In the tilting head of a robot's wrist a small bevel gear turns the input of the tool axis's reducer, and the shaft between them is wanted. Distances run from the reducer's input face, which is 54 mm in diameter with a 36 mm bore and six M4 tapped holes on a 45 mm circle. A 20 × 42 × 12 mm ball bearing sits from 43.5 to 55.5 mm; its inner ring turns under the load. The bevel gear occupies 57.5 to 73.5 mm, with a 12 mm bore and 4 mm keyway. The surrounding bore is 58 mm for the first 13.5 mm, then 42 mm. Peak torque is 4 N m, which puts about 270 N on the gear's teeth, 72 mm out. It runs in grease at 2,850 rpm; 150 a year.

The gear hangs beyond its bearing, so the shaft has to be straight and stiff up to there. I turn it from C45 in one piece.

A 35.96 mm pilot and a 54 mm flange, 6 mm thick, fix it to the reducer with six M4 screws. The flange has 2 mm of air in the 58 mm bore. A 25 mm stem follows, slim enough for a key to reach the screws past it, and its end is the bearing's shoulder.

The bearing seat is 20.01 mm, a light press, because the inner ring turns under the load. It ends at 57.5 mm, where its shoulder locates the gear.

The gear's seat is 12 mm across and 16 mm long, with a keyseat for a 14 mm key. The tooth force acts 14.5 mm beyond the shoulder: 270 × 14.5 / 170 = 23 MPa, somewhat more at the keyseat.

CAD program (CadQuery, mm):

```python
"""A6 stub."""

import cadquery as cq

CLEAR = {3: 3.4, 4: 4.5, 5: 5.5, 6: 6.6, 8: 9, 10: 11, 12: 13.5, 20: 22}
KEY = {4: (4, 2.5), 5: (3, 1.9), 6: (6, 3.5), 8: (7, 4), 10: (8, 5)}  # DIN 6885 by width: height, depth in the shaft; 5 is the low form of part 3, for a hollow shaft
JOURNAL = {"6004": 20.01}
LEAD_IN = 0.5
FIT = 0.04

FLANGE_L = 170
WAVE_OUT_Z = 28
WAVE_IN_D = 54
WAVE_IN_Z = -39.5
WAVE_BORE = 36
A6_Z = FLANGE_L - 15 - WAVE_OUT_Z
BEVEL_BACK = 30
BEVEL_TOE = 14
SPINDLE_D = 12
BEVEL_KEY_Z = 22
BEVEL_KEY_L = 14
A6_STUB_L = A6_Z + WAVE_IN_Z  # from its flange to the wrist centre

spigot_r = (WAVE_BORE - FIT) / 2
flange_r = WAVE_IN_D / 2
shoulder_r = 25 / 2
journal_r = JOURNAL["6004"] / 2
spindle_r = SPINDLE_D / 2
shoulder_z = A6_STUB_L - 44
journal_z = A6_STUB_L - BEVEL_BACK
end_z = A6_STUB_L - BEVEL_TOE

# The turned piece, with a lead-in on each edge
shaft = (
    cq.Workplane("XZ")
    .polyline([
        (0, -3),
        (spigot_r - LEAD_IN, -3), (spigot_r, -3 + LEAD_IN), (spigot_r, 0),
        (flange_r - LEAD_IN, 0), (flange_r, LEAD_IN), (flange_r, 6 - LEAD_IN), (flange_r - LEAD_IN, 6),
        (shoulder_r, 6), (shoulder_r, shoulder_z - LEAD_IN), (shoulder_r - LEAD_IN, shoulder_z),
        (journal_r, shoulder_z), (journal_r, journal_z - LEAD_IN), (journal_r - LEAD_IN, journal_z),
        (spindle_r, journal_z), (spindle_r, end_z - LEAD_IN), (spindle_r - LEAD_IN, end_z),
        (0, end_z),
    ])
    .close()
    .revolve(360, (0, 0), (0, 1))
)

keyseat = (
    cq.Workplane("YZ", origin=(spindle_r - KEY[4][1], 0, A6_STUB_L - BEVEL_KEY_Z))
    .slot2D(BEVEL_KEY_L, 4, 90)
    .extrude(4)
)

bolt_holes = (
    cq.Workplane("XY", origin=(0, 0, -0.5))
    .polarArray(45 / 2, 0, 360, 6)
    .circle(CLEAR[4] / 2)
    .extrude(6 + 0.5)
)

result = shaft.cut(keyseat).cut(bolt_holes)
```
